In a motor's power socket, contacts lead the current round a right angle, from the cable plug above to a receptacle inside. One shape is to serve all six places; the socket is moulded round them. Datum: where the plug axis (up) crosses the receptacle axis (forward).

- Plug: takes a 1 mm round pin. The floor of its mouth is 4 mm above the datum.
- The socket slides in under a metal skin 8.6 mm above the datum. The earth contact sits 0.9 mm higher than the rest so that it mates first, and must pass as well.
- Receptacle: for 1 mm round pins, its mouth 1.6 mm forward of the datum and 2.9 mm deep. It takes the three phase contacts.
- The other three contacts are turned half round, with their legs to the rear; the earth lead is soldered to the earth contact's leg.
- 2.6 A continuous, 8.5 A peak, at up to 90 °C; repeated plugging.
- 300,000 a year.

Both mates take a 1 mm round pin, so bent wire does the job with no stamping. Brass C260 bends without cracking and conducts well enough: 2.6 A on 0.785 mm² is 3.3 A/mm². Gold plating keeps the contact resistance low through repeated plugging.

The upright end is 7.4 mm long. That leaves 3.4 mm above the mouth's floor for the plug, and the earth pin, lifted by 0.9 mm, still passes 0.3 mm under the skin.

The leg is 4 mm long and enters the receptacle by 2.4 mm, short of its bottom. The bend has a 1.3 mm radius on the wire's centre line, so the leg is straight from 1.3 mm on, before the receptacle's mouth at 1.6 mm.

Both ends have 0.2 mm chamfers to find their contacts.

The part in CadQuery (millimetres):

```python
"""Power pin. An upright end for the plug, and a leg along x."""

import cadquery as cq

PIN_D = 1
PIN_TIP = 27.4  # this and PIN_LEG_AT are heights above the motor's shaft axis; the 7.4 between them passes under the skin
PIN_LEG_AT, PIN_LEG, PIN_BEND = 20, 4, 1.3

path = (
    cq.Workplane("XZ")
    .moveTo(0, PIN_TIP - PIN_LEG_AT)
    .lineTo(0, PIN_BEND)
    .tangentArcPoint((PIN_BEND, 0), relative=False)
    .lineTo(PIN_LEG, 0)
)

pin = (
    cq.Workplane("XY", origin=(0, 0, PIN_TIP - PIN_LEG_AT))
    .circle(PIN_D / 2)
    .sweep(path)
    .faces(">X or >Z")
    .edges()
    .chamfer(PIN_D / 5)
)

result = pin
```
